On the back of a prosthetic hand, the crank and link that close the index finger need a cover that feels like a bone under the silicone skin. From the crank's axis: the hand's rear shell ends 23 mm behind; the knuckle's axis is 22.5 mm ahead; crank and link sweep 9.3 mm out from either axis, the link's bow comes 10.2 mm out at 5 mm ahead of the crank's axis, and they reach up to 3.35 mm to one side of the finger's middle plane. The cover stands on a deck 4.3 mm below the skin's outer face, the skin itself is 1.2 mm thick, and at the knuckle the finger's two cheeks, 8.6 mm apart, swing past with a reach of 10.4 mm; it sees knocks and the skin's pressure, and 100 are needed a year.

A shape that follows the skin's curve outside and a moving linkage inside suits printing, and PA12 takes knocks without cracking.

The cover is a rounded bar, 14 mm wide and 41 mm long without its hood, bonded to the deck. Its top lies 0.15 mm under the skin and sinks at both ends, so no edge shows through.

Inside, a lane 7.6 mm wide lets crank and link pass with about 0.45 mm beside the crank. The roof over it is 1.2 mm thick.

At the knuckle the bar is cut back to a radius of 10.7 mm, 0.3 mm clear of the swinging cheeks. A narrower hood carries on between them. It is 8.1 mm wide in the 8.6 mm gap, and its inner radius of 9.8 mm leaves 0.5 mm over the link's eye. The hood keeps the skin out of the gap as the finger bends. A slot 3.3 mm wide at its root gives the link its way in.

CAD program (FreeCAD, mm):

```python
"""Index metacarpal. A rounded bar over crank and drive link; it ends in a hood over the knuckle's barrel, which lies between the finger's cheeks.
Built in the hand's coordinates: the crank's axis is at x = 170, y = -3, the finger's middle plane at z = 23.5; x runs toward the fingertip, and -y points out through the back of the hand."""

import math
import FreeCAD as App
import Part
from FreeCAD import Vector

Y, Z = Vector(0, 1, 0), Vector(0, 0, 1)
INDEX_Z = 23.5
KNUCKLE_X = 192.5
KNUCKLE_Y = -3
FORK_GAP = 4.3
SLOT_W = 2.7
HOOD_R = 11.2
LAYER = SLOT_W / 2
SKIN = 1.2
HAND = [(48, -29, 29, -29, 29, 2, 2, 0), (56, -28.5, 28.5, -28.5, 29, 2, 2, 0), (64, -27, 27, -26, 28.5, 2, 2.1, 0), (73, -24.5, 24, -24.5, 27, 2.1, 2.3, 0),
        (82, -23, 22, -25, 27.5, 2.2, 2.5, 0), (92, -22, 21, -27.5, 30, 2.3, 2.6, 2), (102, -22, 20, -31, 34.5, 2.3, 2.7, 4), (110, -22, 19.5, -35.5, 40.5, 2.3, 2.8, 7),
        (118, -22, 19.5, -39, 47, 2.3, 2.8, 9.5), (126, -22, 20, -41, 53.5, 2.3, 2.9, 11.5), (135, -21.5, 20, -43, 55, 2.2, 3, 13), (146, -20.5, 20, -45, 47, 2.3, 3.2, 10),
        (158, -19.5, 19, -47, 38, 3, 3.4, 4), (171, -18.5, 16.5, -46.5, 35.3, 4.7, 4, 1.5), (185.3, -16.7, 14, -45.5, 35, 5, 5, 0), (200, -15, 8.5, -44.8, 33.5, 6, 6, 0)]


def polar(r, angle):
    return r * math.cos(math.radians(angle)), r * math.sin(math.radians(angle))


def spokes(count, first=0):
    return [first + 360 * k / count for k in range(count)]


def steps(a, b, count):
    return [a + (b - a) * k / count for k in range(count + 1)]


def oval(a0, a1, b0, b1, n_top, n_low, lean=0, count=24):
    """Points round a section, a0 to a1 thick and b0 to b1 high; n is 2 for an ellipse and 5 for nearly square."""
    points = []
    for angle in spokes(count, -90):
        c, s = polar(1, angle)
        n = n_top if s > 0 else n_low
        r = (abs(c) ** n + abs(s) ** n) ** (-1 / n)
        points.append(((a0 + a1) / 2 + (a1 - a0) / 2 * r * c + lean * ((1 + r * s) / 2) ** 3, (b0 + b1) / 2 + (b1 - b0) / 2 * r * s))
    return points


def row_at(rows, x):
    """The row at x, on curves through the given rows that never overshoot them."""
    k = max(0, min(sum(r[0] <= x for r in rows) - 1, len(rows) - 2))
    rate = lambda i, j: (rows[i + 1][j] - rows[i][j]) / (rows[i + 1][0] - rows[i][0])

    def slope(i, j):
        p, q = rate(max(i - 1, 0), j), rate(min(i, len(rows) - 2), j)
        return 2 * p * q / (p + q) if p * q > 0 else 0

    h = rows[k + 1][0] - rows[k][0]
    t = (x - rows[k][0]) / h
    return [(1 + 2 * t) * (1 - t) ** 2 * rows[k][j] + t * (1 - t) ** 2 * h * slope(k, j) + t * t * (3 - 2 * t) * rows[k + 1][j] + t * t * (t - 1) * h * slope(k + 1, j)
            for j in range(1, len(rows[0]))]


def ring(rows, x, inset=0):
    here, ahead = row_at(rows, x), row_at(rows, x + 0.01)
    sides = [v + way * inset * min(math.hypot(1, (w - v) / 0.01), 1.3) for v, w, way in zip(here, ahead, (1, -1, 1, -1))]
    return [Vector(x, y, z) for y, z in oval(*sides, *here[4:])]


def loop(points):
    curve = Part.BSplineCurve()
    curve.interpolate(Points=points, PeriodicFlag=True, Parameters=[float(k) for k in range(len(points) + 1)])
    return Part.Wire([curve.toShape()])


def skin_of(rings):
    return Part.makeLoft([loop(r) for r in rings], True, False, False, 8)


def hand_form(start, end, inset=0):
    return skin_of([ring(HAND, x, inset) for x in steps(start, end, 30)])


def hand_section(x, inset):
    """Middle and half size across, middle and half size upward, fullness above and below, lean."""
    here, ahead = row_at(HAND, x), row_at(HAND, x + 0.01)
    y0, y1, z0, z1 = (v + way * inset * min(math.hypot(1, (w - v) / 0.01), 1.3) for v, w, way in zip(here, ahead, (1, -1, 1, -1)))
    return (y0 + y1) / 2, (y1 - y0) / 2, (z0 + z1) / 2, (z1 - z0) / 2, *here[4:]


SHELL_EDGE = 158
INDEX_RIB = 147
BAR_HALF = 7
BAR_END = 188.5
BAR_LANE = 3.8
BAR_WALL = 1.2
DECK_UNDER = 4.3
DECK_EDGE = -8.8


def bar_lane(z, end):
    """The way of a finger's crank and drive link."""
    lane = Part.makeBox(end - SHELL_EDGE - 3, 20, 2 * BAR_LANE, Vector(SHELL_EDGE + 3, -20, z - BAR_LANE))
    return lane.makeFillet(1, [e for e in lane.Edges if abs(e.CenterOfMass.y + 10) < 0.01])


def under_back(depth):
    return hand_form(INDEX_RIB - 3, BAR_END + 2, depth)


def skin_back(x, z, inset):
    y, a, middle, b, n_top, n_low, lean = hand_section(x, inset)
    s = (z - middle) / b
    n = n_top if s > 0 else n_low
    return y - a * (1 - abs(s) ** n) ** (1 / n) + lean * ((1 + s) / 2) ** 3


z, start, hood = INDEX_Z, INDEX_RIB + 0.3, FORK_GAP - 0.25
ease = lambda x: 1.3 * max(0, 1 - (x - start) / 4) ** 2 + 0.9 * max(0, 1 - (BAR_END - x) / 9) ** 2
rings = [[Vector(x, skin_back(x, z + v, SKIN + 0.15) + deep, z + v) for deep, v in oval(ease(x), 9, ease(x) / 2 - BAR_HALF, BAR_HALF - ease(x) / 2, 3.3, 3.3)] for x in steps(start, BAR_END, 16)]
knuckle = Vector(KNUCKLE_X, KNUCKLE_Y, 0)

part = skin_of(rings)
part = part.cut(Part.makeBox(BAR_END - start + 2, 10 - DECK_EDGE, 20, Vector(start - 1, DECK_EDGE, z - 10)))
part = part.cut(under_back(DECK_UNDER - 0.05))
part = part.cut(bar_lane(z, BAR_END - 7).common(under_back(SKIN + 0.15 + BAR_WALL)))
part = part.cut(Part.makeCylinder(HOOD_R - 0.5, 20, knuckle + Z * (z - 10)))

foot = knuckle + Z * (z - hood)
cover = Part.makeCylinder(HOOD_R, 2 * hood, foot, Z, 303 - 242).rotated(knuckle, Z, 242)
cover = cover.cut(Part.makeCylinder(HOOD_R - 1.4, 2 * hood, foot))
part = part.fuse(cover).removeSplitter()

corners = [knuckle + Vector(x, y, z - LAYER - 0.3) for x, y in ((-16, -10.3), (0, -9.7), (0, 0), (-16, 0), (-16, -10.3))]
slot = Part.Face(Part.makePolygon(corners)).extrude(Z * (2 * LAYER + 0.6))
part = part.cut(slot)

result = part.removeSplitter()
Part.show(result)
```
